At the end of each arm of a cargo drone, one piece must join motor, arm and speed controller. The motor's foot is the datum: its axis is upright and the foot's plane is height zero.

- Motor: foot 143 mm across, a centring spigot 39.9 mm across and 2 mm long, and four M5 threads on a 108 mm circle.
- Arm: carbon tube, 75 mm outside, level, its axis 42 mm below the foot. It ends 88 mm from the motor's axis. Two 6.3 mm power leads and a 3 mm signal lead come through it to the controller.
- Controller: potted, 96 × 56 × 24 mm, hung below the motor from two M4 screws 112 mm apart. Three 5 mm leads rise from it to the motor.
- A removable cover with a drain hole closes the underside.
- Loads: 250 N upward and 11 N m about the motor's axis.
- Rain, and heat from the controller.
- 360 a year.

Joining an upright motor to a level tube calls for a round cup with a side neck. Milled from solid, most of the block would become chips. At 360 a year a wax tool is worth having, so I cast it in A356, with stock left on the motor's seat and in the tube's socket for machining.

The cup is 168 mm across and 51 mm deep, with a 2.5 mm wall. Its 5 mm top carries the motor, and the controller bolts flat against the underside and sheds heat into it. Of the four windows in the top, the two beside the controller pass leads and air.

The neck is 81 mm across with a 75.3 mm bore, and it holds 77 mm of tube. At its mouth thrust bends it with 250 × 165 = 41,000 N mm, only about 3 MPa, so load does not set the wall there. The tube is bonded, and a rivet hole underneath fixes its position. Three bosses take the cover's screws.

The model, in build123d:

```python
"""Pod."""

import math
from typing import NamedTuple
from build123d import *

PITCH = {3: 0.5, 4: 0.7, 5: 0.8, 6: 1, 8: 1.25}
CLEAR = {3: 3.4, 4: 4.5, 5: 5.5, 6: 6.6, 8: 9}


class Bore(NamedTuple):
    """A hole from a point along a direction. A blind tapped one is drilled three pitches deeper."""
    at: tuple
    along: tuple
    d: float
    depth: float
    tap: bool = False
    blind: bool = False
    ream: bool = False
    fine: float = 0


UP, DOWN = (0, 0, 1), (0, 0, -1)
WEST = (-1, 0, 0)
NORTH = (0, 1, 0)


def polar(r, angle):
    return r * math.cos(math.radians(angle)), r * math.sin(math.radians(angle))


def ring_of(r, count, first=0):
    return [polar(r, first + 360 * k / count) for k in range(count)]


ARM_D = 75
POD_DROP = 42
POD_R, POD_H, POD_WALL, POD_TOP, POD_SEAT = 84, 51, 2.5, 5, 72
NECK_D, NECK_BORE, NECK_END, NECK_STOP, NECK_RIVET = 81, ARM_D + 0.3, 165, 88, 128
NECK_BLEND = [(66, 50), (76, 43.5), (94, 40)]  # where the neck flares into the pod: distance, half width
MOTOR_BOLTS = ring_of(54, 4, 45)
MOTOR_PILOT = 40
ESC_SCREWS = [(-56, 0), (56, 0)]
POD_WINDOWS = [(0, -50, 52, 32), (0, 50, 52, 32), (-36, 0, 22, 42), (36, 0, 22, 42)]
CAP_SCREWS = [polar(75.5, a) for a in (0, 115, -115)]
POD_HOLES = [*(Bore((x, y, 0), DOWN, CLEAR[5], POD_TOP) for x, y in MOTOR_BOLTS),
             *(Bore((x, y, 0), DOWN, 4, POD_TOP, tap=True) for x, y in ESC_SCREWS)]
POD_JIG_HOLES = [*(Bore((x, y, -POD_H), UP, 4, 10, tap=True, blind=True) for x, y in CAP_SCREWS),
                 Bore((-NECK_RIVET, 0, -POD_DROP - NECK_D / 2), UP, 4.1, 5)]


def outline(points, radius=0):
    """A face from its corners; a third number is that corner's radius."""
    if sum(a[0] * b[1] - b[0] * a[1] for a, b in zip(points, [*points[1:], points[0]])) < 0:
        points = points[::-1]
    face = Face(Wire.make_polygon([p[:2] for p in points]))
    radii = {p[:2]: p[2] if len(p) > 2 else radius for p in points}
    for r in set(radii.values()) - {0}:
        face = face.fillet_2d(r, [v for v in face.vertices() if any(q == r and math.dist(p, (v.X, v.Y)) < 1e-6 for p, q in radii.items())])
    return face


def section(points, radius=0):
    """Half of a round piece, from (radius, height) corners."""
    return Plane.XZ * outline(points, radius)


def solid_section(points):
    return section([(0, points[0][1]), *points, (0, points[-1][1])])


def rod(d, z0, z1, mode=Mode.ADD):
    with Locations((0, 0, (z0 + z1) / 2)):
        Cylinder(d / 2, abs(z1 - z0), mode=mode)


def drill(holes):
    """Holes of one size are cut together."""
    for size, hole in {hole[2:]: hole for hole in holes}.items():
        profile = [(hole.d / 2, -0.5), (hole.d / 2, hole.depth)]
        if hole.blind and hole.tap:
            profile += [((hole.d - PITCH[hole.d]) / 2, hole.depth + extra) for extra in (0, 3 * PITCH[hole.d])]
        point = profile[-1][1] + 0.6 * profile[-1][0] * hole.blind
        with Locations(*(Plane(other.at, z_dir=other.along) for other in holes if other[2:] == size)):
            add(Solid.revolve(section([(0, -0.5), *profile, (0, point)]), 360, Axis.Z), mode=Mode.SUBTRACT)


NECK = Plane((0, 0, -POD_DROP), NORTH, WEST)


def pod_outside():
    with BuildPart() as pod:
        revolve(solid_section([(POD_R, -POD_H), (POD_R, -2, 1), (POD_SEAT + 1, -1), (POD_SEAT, 0)]), Axis.Z)
        for out, half in NECK_BLEND:
            with BuildSketch(NECK.offset(out)):
                Ellipse(half, NECK_D / 2 - 0.6)
        loft()
        split(bisect_by=Plane.XY.offset(-POD_H))
        with Locations(NECK):
            rod(NECK_D, 0, NECK_END)
    return pod.part


def pod_room():
    """What the lower half of the die forms: the cup's inside between its three screw bosses, and the windows."""
    with BuildPart() as room:
        revolve(section([(0, -2 * POD_H), (POD_R - POD_WALL, -2 * POD_H), (POD_R - POD_WALL, -POD_TOP, 1.5), (0, -POD_TOP)]), Axis.Z)
        with BuildSketch(Plane.XY.offset(-POD_H)):
            with Locations(*(Rot(0, 0, math.degrees(math.atan2(y, x))) * Pos(math.hypot(x, y) + 5, 0) for x, y in CAP_SCREWS)):
                SlotOverall(20, 10)
        extrude(amount=POD_H, mode=Mode.SUBTRACT)
        with BuildSketch(Plane.XY.offset(-POD_TOP - 1)):
            for x, y, w, d in POD_WINDOWS:
                with Locations((x, y)):
                    RectangleRounded(w, d, 10)
        extrude(amount=POD_TOP + 3)
    return room.part


def neck_room(stock=0):
    with BuildPart() as room:
        with Locations(NECK):
            rod(NECK_BORE - 2 * stock, NECK_STOP, NECK_END)
            rod(ARM_D - 5, 60, NECK_END)
    return room.part


with BuildPart() as pod:
    add(pod_outside())
    add(pod_room(), mode=Mode.SUBTRACT)
    add(neck_room(), mode=Mode.SUBTRACT)
    rod(MOTOR_PILOT, -POD_TOP, 0, Mode.SUBTRACT)
    drill(POD_HOLES + POD_JIG_HOLES)

result = pod.part
```
